Under the hood of a field instrument, a control panel stands in front and a circuit board behind it. Two identical uprights, 136 mm apart, carry both. Take the front lower edge of the upright as datum, on top of the carriage plate.

- Panel: against the front, fixed at heights 9 and 93 mm with M3 screws.
- Board: against the back, fixed at heights 17 and 109 mm with M3 screws.
- Between them: switches reach 16 mm back from the panel, plugs 10 mm forward from the board, and wires need at least 8 mm more.
- Plate: aluminium, 8 mm thick. Under the right-hand upright, seen from the front, it ends 12.5 mm behind the datum. Screws go in from below, before the plate is put on its bearing blocks. One block then lies flat under the left-hand upright, so the screw heads must be flush.
- Hood: the underside of its top is 132.5 mm above the plate.
- A finger or plug pushes the panel with up to 50 N.
- Vibration from wheeling.

Yearly need: four.

Each post is a flat aluminium bar on edge, 8 mm thick, 36.5 mm deep and 115 mm high. It is milled from plate, with threads in three of its edges and no brackets.

The depth follows from what stands between panel and board: 16 + 10 + 8 = 34 mm, and 36.5 mm gives the wires a little more. It also makes the post stiff in the direction in which buttons are pushed. The height covers the upper board screw at 109 mm and stays well under the hood.

The 8 mm thickness is set by the foot. Two M4 threads there, 9.2 mm deep, leave 2 mm of metal each side. They stand 18.5 and 30.5 mm from the front. A 50 N push at 93 mm tips the post about its back edge and loads the front screw with about 230 N, which is little for M4.

The panel and board threads are M3, 7.5 mm deep.

The part in CadQuery (millimetres):

```python
"""Panel post. It stands on z = 0 and its front looks to -y, at y = -84.5: add 84.5 to y for the distance from the front."""

import cadquery as cq

PITCH = {2: 0.4, 2.5: 0.45, 3: 0.5, 4: 0.7, 5: 0.8, 6: 1.0, 8: 1.25, 10: 1.5, 12: 1.75}
POST_W = 8
POST_Y0 = -84.5
POST_Y1 = -48
POST_H = 115
POST_SCREW_Y = (-66, -54)
PANEL_SCREW_Z = (9, 93)
DRIVE_SCREW_Z = (17, 109)


def tapped(body, face, points, d, depth):
    """A blind thread, with the tap drill's run-out under it."""
    return (
        body.copyWorkplane(face)
        .pushPoints(points)
        .hole(d, depth)
        .pushPoints(points)
        .hole(round(d - PITCH[d], 1), depth + 2 * PITCH[d])
    )


front = cq.Workplane("XZ", origin=(0, POST_Y0, 0))
back = cq.Workplane("ZX", origin=(0, POST_Y1, 0))
bottom = cq.Workplane("YX")

part = cq.Workplane("XY", origin=(0, (POST_Y0 + POST_Y1) / 2, 0)).box(
    POST_W, POST_Y1 - POST_Y0, POST_H, centered=(True, True, False)
)
part = tapped(part, front, [(0, z) for z in PANEL_SCREW_Z], 3, 7.5)
part = tapped(part, back, [(z, 0) for z in DRIVE_SCREW_Z], 3, 7.5)
part = tapped(part, bottom, [(y, 0) for y in POST_SCREW_Y], 4, 9.2)

result = part
```
